Vapour reaching the top of our diffusion pump's jet stack has to be turned round and sent down and outward. Please design the cap that does it.

Zero is the top face of the jet tube. The tube has a 12.9 mm neck, 10 mm long, with four 5 mm holes centred 6.5 mm down; below that it is 17 mm thick for 2 mm, then widens. The throat should be about 40 mm². A 4 mm tie rod comes up through the centre and ends in two M4 nuts on top of the cap. Round them stands a coil spring, 11 mm outside, which needs 8.3 mm of height under a stop at +12.3 mm and presses down with 14 N. A cold hood, 29 mm inside, surrounds the cap; just below zero it starts to narrow at 45°, to 12 mm at +7.8 mm. Vapour is at 250 °C and 3 mbar.

The spring fixes the roof: 12.3 less 8.3 leaves 4 mm. The flat on top is 12 mm wide, enough for the 11 mm spring, and a 4.5 mm hole passes the rod.

Underneath, a register 13 mm wide and 3 mm deep centres the cap on the neck. Below it the bore is 18.4 mm, a chamber round the four holes. Where the 17 mm tube begins, that bore leaves a 0.7 mm throat of 39 mm². The last 4 mm flare at 30° to a 1 mm lip, so the jet leaves downward and outward.

The skirt is 25 mm outside, 2 mm clear of the hood all round, and the shoulder slopes in under the narrowing hood.

The throat is only as even as register and bore are concentric. I turn both in one clamping, from 6061 bar.

The model, in FreeCAD:

```python
"""Jet cap."""

import FreeCAD as App
import Part
from FreeCAD import Vector

M4_CLEAR = 4.5
UPPER = dict(d=17, neck=13, throat=0.7, skirt=25)
REGISTER = 3
SKIRT_H, FLARE_H, LIP, ROOF = 16, 4, 1, 4
SPRING_D = 11
SPRING_SEAT = SPRING_D + 1
CAP_OUTSIDE = [(SPRING_SEAT / 2, ROOF), (UPPER["skirt"] / 2, -REGISTER), (UPPER["skirt"] / 2, -SKIRT_H)]


def section(points):
    """Half section through (radius, z) points, to be revolved."""
    corners = [Vector(r, 0, z) for r, z in points]
    return Part.Face(Part.makePolygon(corners + corners[:1]))


def skirt_inside(stage):
    """From the lip up to the seat on that stage's tube (z = 0): flare, throat, ring chamber, register."""
    throat, register = stage["d"] / 2 + stage["throat"], stage["neck"] / 2
    return [(stage["skirt"] / 2 - LIP, -SKIRT_H), (throat, FLARE_H - SKIRT_H), (throat, -REGISTER),
            (register, -REGISTER), (register, 0)]


profile = section([*skirt_inside(UPPER), (M4_CLEAR / 2, 0), (M4_CLEAR / 2, ROOF), *CAP_OUTSIDE])

result = profile.revolve(Vector(0, 0, 0), Vector(0, 0, 1), 360)
Part.show(result)
```
